In a micro linear servo, this part holds a motor and a lead screw side by side on a circuit board and guides the screw's slider. Measured from the board's centre and top, x along the screw: the motor can (4.0 mm across, 2.3 mm nose) runs from x -6.85 to 3.85 at y -1.95, z 2.3; the screw lies at y 1.945, z 2.5, centres held to 0.03 mm for the gears at x -10.5 to -8.15, with a 1.15 mm journal up to x -6.9, a 3 x 1 mm ball bearing from x 7.9 (inner ring 1.6 mm outside, outer ring 2.4 mm inside) and a 1.8 mm collar from x 8.9. The slider, 4.3 long, 2.66 wide at its foot and 2.5 across its round nut, needs 10.1 mm between stops about x 0.3; its 4 x 1 mm tab reaches z 5.7, and a wiper under it runs on strips on the board. The board has 1.0 mm holes for 0.8 mm screws at (-6.5, -4.9), (0, -4.9), (-6.5, 4.55), (6.5, 4.55), and 0.8 mm locating holes at (-6.9, -3.0), (5.15, 4.3). Thrust is 0.98 N, peak 1.8 N; 200,000 yearly.

Two axes, a slideway and a bearing seat must keep their places to hundredths, so they go into one PA6 moulding. The slideway is a 14.4 mm channel open to the board, its end walls serving as stops, with a 1.2 mm roof slot for the tab.

Two hoops with a 3.9 mm bore grip the 4.0 mm can, flared on the side it enters from. Windows below them let the mould's halves form the undersides without slides. The screw's journal hole is moulded small and drilled to 1.2 mm in a jig located in the hoops, which holds the centres.

The bearing is pressed into a 2.96 mm seat against a wall with a 2.1 mm hole, which stops the outer ring and clears the inner one. Three lugs staked from the entry cone hold it against thrust the other way. Four bosses with 0.65 mm pilots take the screws, and two 0.75 mm pips locate the frame in the board.

The model, in build123d:

```python
"""Frame. As moulded, the journal is cored smaller; until the bearing is in, its lead-in is plain."""

import math
from build123d import *

BOARD_W = 16.9
MOTOR_Y = -1.95
MOTOR_Z = 2.3
CENTRES = 3.9
SCREW_Z = 2.5
MESH_ANGLE = math.degrees(math.asin((SCREW_Z - MOTOR_Z) / CENTRES))
SCREW_Y = MOTOR_Y + CENTRES * math.cos(math.radians(MESH_ANGLE))
MOTOR_X = -6.85  # the can's front face
MOTOR_D = 4.0
CAN_L = 10.7
PRESS = 0.04  # interference of nylon on the bearing
HOOP_PRESS = 0.1
LEAD_IN = 0.1
BEARING_D = 3.0
BEARING_W = 1.0
BEARING_X = 7.9
WALL = 0.6
DRAFT = 0.5
INSIDE_R = 0.15
HOUSING_X = (-7.9, 9.5)
HOUSING_W = 3.8
HOUSING_H = 4.0
ROOF_R = 0.9
END_R = (0.5, 0.25)  # gear end, collar end
CHANNEL_X = (-6.9, 7.5)
CHANNEL_L = CHANNEL_X[1] - CHANNEL_X[0]
CHANNEL_MID = sum(CHANNEL_X) / 2
CHANNEL_W = 2.8
CHANNEL_H = 3.85
SLOT_W = 1.2
JOURNAL_D = 1.2  # drilled in a jig that locates in the hoops, to hold the gears' centres to 0.03
JOURNAL_MOUTH_D = 1.5  # leads the screw in from the channel and holds grease
BEARING_WALL_HOLE = 2.1  # the wall stops the outer ring and clears the inner one
BEARING_LIP = 0.6  # the round seat wraps this far past the bearing's middle
BEARING_MOUTH_D = 3.2  # the cone that leads the bearing into its seat
MOUTH_GAP = 1.6  # where that cone breaks through the roof
STAKES = [(40, 26), (140, 26), (270, 70)]  # lugs, heat-staked from the cone's wall against the outer ring: angle, span
STAKE_T = 0.3
STAKE_D = (2.5, 3.6)  # inside the lugs, and round the dents that they come from
CRADLE_X = (-7.5, 3.2)
CRADLE_H = 1.4
CRADLE_RIBS = [(-2.65, 1.25), (2.7, 0.5)]  # the can lies on these, with windows between: start, width
NOSE_SADDLE_H = 2.1
NOSE_BED_D = 2.6
HOOPS = [(-5.6, 1.35), (-0.3, 2.25)]  # start, width
HOOP_LEAD_IN = (0.3, 0.15)  # length, flare
SHUT_OFF = 3  # degrees that the ends of the windows under the hoops lean, where the mould's halves shut on each other
SEAM = (49, 0.1, 0.03)  # the line across each hoop's front: angle above the axis, radius, height
BOSS_D = 1.8
BOSS_H = 1.7
BOSS_BLEND = 0.3
BOSS_R = 0.2
PILOT_D = 0.65
PILOT_MOUTH_D = 0.95
FRONT_BOSS_Y = -4.9
REAR_BOSS_Y = 4.55
BOSSES = [(-6.5, FRONT_BOSS_Y), (0.0, FRONT_BOSS_Y), (-6.5, REAR_BOSS_Y), (6.5, REAR_BOSS_Y)]
PIPS = [(-6.9, -3.0), (5.15, 4.3)]  # they set the frame on the board, and so the wiper on its strips
PIP_D = 0.75
PIP_L = 0.5
PIP_LUG_D = 1.4  # the rear pip stands under a lug beside the boss
BASE = (Align.CENTER, Align.CENTER, Align.MIN)
HANG = (Align.CENTER, Align.CENTER, Align.MAX)


def across(x):
    """The plane across the axes at x: its own X is the product's Y, its own Y is up."""
    return Plane.YZ.offset(x)


def housing_blank():
    """The screw housing's outside."""
    with BuildPart() as housing:
        with BuildSketch():
            with Locations((sum(HOUSING_X) / 2, SCREW_Y)):
                Rectangle(HOUSING_X[1] - HOUSING_X[0], HOUSING_W)
        extrude(amount=HOUSING_H, taper=DRAFT)
        fillet(housing.edges().filter_by(Axis.X).group_by(Axis.Z)[-1], ROOF_R)
        for end, radius in zip((0, -1), END_R):
            fillet(housing.faces().sort_by(Axis.X)[end].edges().filter_by(lambda e: e.center().Z > 0.1), radius)
    return housing.part


def channel_room():
    """The slider's channel: an arch about the screw, open to the board."""
    lean = SCREW_Z * math.tan(math.radians(DRAFT))
    half = CHANNEL_W / 2
    with BuildPart() as room:
        with BuildSketch(across(-CHANNEL_L)):
            with BuildLine():
                walls = Polyline((SCREW_Y - half + lean, SCREW_Z), (SCREW_Y - half, 0), (SCREW_Y + half, 0), (SCREW_Y + half - lean, SCREW_Z))
                ThreePointArc(walls @ 0, (SCREW_Y, CHANNEL_H), walls @ 1)
            make_face()
        extrude(amount=2 * CHANNEL_L, dir=(1, 0, 0))
        with BuildSketch():
            with Locations((CHANNEL_MID, 0)):
                Rectangle(CHANNEL_L + 2 * lean, BOARD_W)
        extrude(amount=HOUSING_H, taper=DRAFT, mode=Mode.INTERSECT)
        for end in (0, -1):
            fillet(room.faces().sort_by(Axis.X)[end].edges().filter_by(lambda e: e.center().Z > 0.1), INSIDE_R)
    return room.part


def hoop_outline(bore):
    """An arch about the motor, open to the board."""
    with BuildSketch() as outline:
        with BuildLine():
            crown = CenterArc((MOTOR_Y, MOTOR_Z), bore / 2, 0, 180)
            Polyline(crown @ 1, (MOTOR_Y - bore / 2, 0), (MOTOR_Y + bore / 2, 0), crown @ 0)
        make_face()
    return outline.sketch


def hoop_windows():
    """The room under each hoop, down through the cradle's floor, flared on the side from which the motor comes; its ends lean."""
    bore = MOTOR_D - HOOP_PRESS
    long, flare = HOOP_LEAD_IN
    crown = MOTOR_Z + MOTOR_D / 2 + WALL
    lean = crown * math.tan(math.radians(SHUT_OFF))
    with BuildPart() as windows:
        for start, width in HOOPS:
            sections = [(start - long, bore), (start + width - long, bore), (start + width, bore + 2 * flare), (start + width + long, bore + 2 * flare)]
            loft([across(x) * hoop_outline(d) for x, d in sections], ruled=True)
        with BuildSketch(Plane.XZ):
            for start, width in HOOPS:
                Polygon((start - lean, 0), (start + width + lean, 0), (start + width, crown), (start, crown), align=None)
        extrude(amount=BOARD_W / 2, both=True, mode=Mode.INTERSECT)
    return windows.part


def pilot_holes():
    with BuildPart() as holes:
        with Locations(*BOSSES):
            Cylinder(PILOT_D / 2, BOSS_H, align=BASE)
            Cone(PILOT_MOUTH_D / 2, PILOT_D / 2, (PILOT_MOUTH_D - PILOT_D) / 2, align=BASE)
    return holes.part


def bearing_room():
    """From the channel out: the hole in the wall, the bearing's round seat, and its lead-in."""
    seat_r = (BEARING_D - PRESS) / 2
    with BuildPart() as room:
        with BuildSketch(Plane.XY.offset(SCREW_Z)):
            with Locations((0, SCREW_Y)):
                Polygon((CHANNEL_X[1] - 0.1, 0), (HOUSING_X[1], 0), (HOUSING_X[1], BEARING_MOUTH_D / 2), (BEARING_X + BEARING_W, seat_r),
                        (BEARING_X, seat_r), (BEARING_X, BEARING_WALL_HOLE / 2), (CHANNEL_X[1] - 0.1, BEARING_WALL_HOLE / 2), align=None)
        revolve(axis=Axis((0, SCREW_Y, SCREW_Z), (1, 0, 0)))
    return room.part


def stakes(start, bore, outside):
    """A ring's sectors at the three lugs, from x = start."""
    with BuildPart() as sectors:
        for angle, span in STAKES:
            with BuildSketch(Plane(Pos(0, SCREW_Y, SCREW_Z) * Rot(angle - span / 2, 0, 0))):
                with Locations((start, bore / 2)):
                    Rectangle(STAKE_T, (outside - bore) / 2, align=Align.MIN)
            revolve(axis=Axis((0, SCREW_Y, SCREW_Z), (1, 0, 0)), revolution_arc=span)
    return sectors.part


def boss_outline(stand_off):
    """A boss that stands off a wall along X, toward +Y, with a blend on each side."""
    radius = BOSS_D / 2
    foot = math.sqrt((radius + BOSS_BLEND) ** 2 - (stand_off - BOSS_BLEND) ** 2)
    middle = Vector(0, stand_off)
    touch = middle + (Vector(foot, BOSS_BLEND) - middle).normalized() * radius
    with BuildSketch() as outline:
        with BuildLine():
            Polyline((foot, 0), (foot, -1.25 * WALL), (-foot, -1.25 * WALL), (-foot, 0))
            right = TangentArc((foot, 0), touch, tangent=(-1, 0))
            left = TangentArc((-foot, 0), (-touch.X, touch.Y), tangent=(1, 0))
            ThreePointArc(right @ 1, (0, stand_off + radius), left @ 1)
        make_face()
    return outline.sketch


staked = True
cored_d = None

hoop_r = MOTOR_D / 2 + WALL
front, rear = MOTOR_Y - hoop_r, SCREW_Y + HOUSING_W / 2
cradle_w = SCREW_Y - CHANNEL_W / 2 - front
with BuildPart() as frame:
    # Cradle, higher round the motor's front, where its end wall stops the can
    with Locations((CRADLE_X[0], front)):
        Box(CRADLE_X[1] - CRADLE_X[0], cradle_w, CRADLE_H, align=Align.MIN)
        Box(HOOPS[0][0] - CRADLE_X[0], cradle_w, NOSE_SADDLE_H, align=Align.MIN)

    # Bosses, each blended into its wall
    for x, y in BOSSES:
        wall_y = front if y < 0 else rear
        with BuildPart() as boss:
            extrude(Pos(x, wall_y) * Rot(0, 0, 180 if y < 0 else 0) * boss_outline(abs(y - wall_y)), BOSS_H, dir=(0, 0, 1))
            fillet(boss.edges().group_by(Axis.Z)[-1].filter_by(GeomType.CIRCLE), BOSS_R)
    with Locations((CRADLE_X[0], front)):
        Box(WALL, 2 * BOSS_D, BOSS_H, align=(Align.MAX, Align.CENTER, Align.MIN), mode=Mode.SUBTRACT)

    # Bed of the can and of its nose, with a window from each hoop to the next rib or hoop
    with BuildPart(mode=Mode.SUBTRACT) as bed:
        with Locations(across(MOTOR_X) * Pos(MOTOR_Y, MOTOR_Z)):
            Cylinder(MOTOR_D / 2, CAN_L, align=BASE)
            fillet(bed.edges().group_by(Axis.X)[0], INSIDE_R)
            Cylinder(NOSE_BED_D / 2, MOTOR_X - CRADLE_X[0], align=HANG)
    bands = sorted(HOOPS + CRADLE_RIBS)
    for (start, width), (end, _) in zip(bands, bands[1:]):
        with Locations((start + width, MOTOR_Y)):
            Box(end - start - width, MOTOR_D - HOOP_PRESS, MOTOR_Z, align=(Align.MIN, Align.CENTER, Align.MIN), mode=Mode.SUBTRACT)

    # Hoops and screw housing
    seam_angle, seam_r, seam_h = SEAM
    for start, width in HOOPS:
        with BuildSketch(across(start)):
            add(hoop_outline(2 * hoop_r))
            with Locations((MOTOR_Y, MOTOR_Z)), PolarLocations(hoop_r + seam_h - seam_r, 1, 180 - seam_angle):
                Circle(seam_r)
        extrude(amount=width, dir=(1, 0, 0))
    add(hoop_windows(), mode=Mode.SUBTRACT)
    add(housing_blank())

    # Pips, the rear one under its lug
    with Locations(PIPS[1]):
        Cylinder(PIP_LUG_D / 2, WALL, align=BASE)
        Box(BOSSES[3][0] - PIPS[1][0], PIP_LUG_D, WALL, align=(Align.MIN, Align.CENTER, Align.MIN))
    with BuildPart() as pips:
        with Locations(*PIPS):
            Cylinder(PIP_D / 2, PIP_L, align=HANG)
        chamfer(pips.edges().group_by(Axis.Z)[0], 1.5 * LEAD_IN)
    add(channel_room(), mode=Mode.SUBTRACT)
    add(pilot_holes(), mode=Mode.SUBTRACT)

    # Slot for the tab
    with BuildSketch(Plane.XY.offset(HOUSING_H)):
        with Locations((CHANNEL_MID, SCREW_Y)):
            RectangleRounded(CHANNEL_L - 0.1, SLOT_W, 0.3)
    extrude(amount=SCREW_Z - HOUSING_H, mode=Mode.SUBTRACT)

    # Plain journal, the whole length of the gear-end wall
    with Locations(across(CHANNEL_X[0]) * Pos(SCREW_Y, SCREW_Z)):
        Cylinder((cored_d or JOURNAL_D) / 2, 2 * (CHANNEL_X[0] - HOUSING_X[0]), mode=Mode.SUBTRACT)
        if not cored_d:
            CounterSinkHole(JOURNAL_D / 2, JOURNAL_MOUTH_D / 2, WALL, counter_sink_angle=118)

    # Seat of the ball bearing, open above
    add(bearing_room(), mode=Mode.SUBTRACT)
    with Locations((BEARING_X, SCREW_Y, SCREW_Z + BEARING_LIP)):
        Box(BEARING_W, HOUSING_W, HOUSING_H, align=(Align.MIN, Align.CENTER, Align.MIN), mode=Mode.SUBTRACT)
        Box(HOUSING_X[1] - BEARING_X, MOUTH_GAP, HOUSING_H, align=(Align.MIN, Align.CENTER, Align.MIN), mode=Mode.SUBTRACT)
    if staked:
        add(stakes(HOUSING_X[1] - STAKE_T, *STAKE_D), mode=Mode.SUBTRACT)
        add(stakes(BEARING_X + BEARING_W, STAKE_D[0], BEARING_MOUTH_D))

result = frame.part
```
